Inside a robot's hollow drive shaft, two lines of 3 mm and one of 1.5 mm run upwards. The shaft turns round them at up to two revolutions a second, so they must be kept off it over its whole length.

Take z = 0 at the lower face of the plastic bearing bush in the shaft's foot. The bush turns with the shaft; its bore is 16.08 mm, from z = 0 to 12. Above it the shaft is 20 mm inside up to z = 54, then 22.2 mm, and 20 mm again from z = 691 to its top at 712. At the top hangs a nylon duct that doesn't turn with the shaft. It has a spigot of 11.8 mm pointing down, from a shoulder at z = 712.8 to z = 700.8, and your piece hangs from it. The lower mouth takes a push-in grommet made for a 12 mm hole.

Only its own weight and the bush's friction load it. Dry indoor air, no dust allowed; 200 a year.

Drawn 6061 tube of 16 x 2 mm, centreless ground to 15.88 mm outside and sawn to 712.8 mm, is enough: the piece has no feature beyond its two ends. Tube of 15.88 mm with a 12 mm bore isn't a stock size.

The outside is 15.88 mm. That leaves 0.1 mm all round in the bush, which steadies the foot, and just over 2 mm to the shaft at its narrowest. The bore is 12 mm. It takes the grommet below and slips over the 11.8 mm spigot above with 0.1 mm all round, room for glue. The glued length of 12 mm carries only the tube's 0.16 kg and the bush's drag.

A thinner plastic tube would be lighter, but with nearly 690 mm free between spigot and bush it could bow against the turning shaft. The aluminium is anodised all over, bore included, so that neither the bush nor the lines rub on bare metal. The bore is 59 times as long as it is wide, and the coat would fade out a short way in from each end; the drawing must therefore ask for a cathode through the bore.

The model, in CadQuery:

```python
"""Guide tube. Hangs from the duct, and keeps the lines off the turning shaft.

It is built up from z = 0, the brief's datum. GUIDE_Z and GUIDE_TOP are heights in the robot, 35 more than the brief's.
"""

import cadquery as cq

CABLE_HOLE_D = 12
GUIDE_D = 15.88
GUIDE_Z = 35
GUIDE_TOP = 747.8

tube = (
    cq.Workplane("XY")
    .circle(GUIDE_D / 2)
    .circle(CABLE_HOLE_D / 2)
    .extrude(GUIDE_TOP - GUIDE_Z)
)

result = tube
```
